- Bottom plate of the welded pedestal under a turning palletizer column. It lies on a steel floor plate. Datum: the turning axis.
- Welded on top: a drum, 600 mm outside; four gussets on the diagonals, out to 590 from the axis; a connector plate whose near face is 64 from the axis.
- Two M20 studs at (0, ±520), tightened to 250 N·m, hold it down.
- Four clamp straps, 80 wide, reach in along the diagonals to 600 from the axis and press with about 12 kN each. Their M20 studs stand at 715.
- Keep clear of anchor washers, 37 across, at 640 on both axes and at (±640, ±640).
- Loads: 6.5 kN·m overturning; 10.6 kN·m of torque when the column hits its stop.
- Dusty indoor floor; 120 a year.

The foot must not creep round when the stop is hit. The two studs give 250 / (0.2 x 0.02) = 62 kN each, so friction at 0.15 holds 9.7 kN·m at 520 mm. The four straps add 4.5, which together exceeds 10.6.

It is a flat outline with holes, so it is laser-cut from 15 mm S235, which welds well. A square big enough to take in the two studs would run into the four corner studs. So the square is 980 mm, and two rounded ears of 32 mm radius reach out to the studs, with 22 mm holes.

With 40 mm cut off, each corner ends 665 from the axis. The strap gets 65 mm to press on, and its stud's flank stays 40 mm away, which helps when the pedestal is lowered. The 100 mm hole in the middle ends 14 mm short of the connector plate.

The part in CadQuery (millimetres):

```python
"""Pedestal foot."""

import cadquery as cq

CLEAR = {4: 4.5, 5: 5.5, 6: 6.6, 8: 9, 10: 11, 12: 13.5, 16: 17.5, 20: 22}


def grid(xs, ys):
    return [(x, y) for x in xs for y in ys]


def both(size, middle=0):
    return (middle - size, middle + size)


EAR_Y = 520
EAR_R = 32
EAR_STUDS = grid([0], both(EAR_Y))
FOOT_W, FOOT_T, FOOT_CORNER, FOOT_HOLE = 980, 15, 40, 100

ears = (
    cq.Workplane("XY")
    .pushPoints(grid([0], both(EAR_Y - EAR_R)))
    .slot2D(4 * EAR_R, 2 * EAR_R, 90)
    .extrude(FOOT_T)
)

foot = (
    cq.Workplane("XY")
    .rect(FOOT_W, FOOT_W)
    .extrude(FOOT_T)
    .edges("|Z")
    .chamfer(FOOT_CORNER)
    .union(ears)
    .faces(">Z")
    .workplane(origin=(0, 0, 0))
    .pushPoints(EAR_STUDS)
    .hole(CLEAR[20])
    .faces(">Z")
    .workplane(origin=(0, 0, 0))
    .hole(FOOT_HOLE)
)

result = foot
```
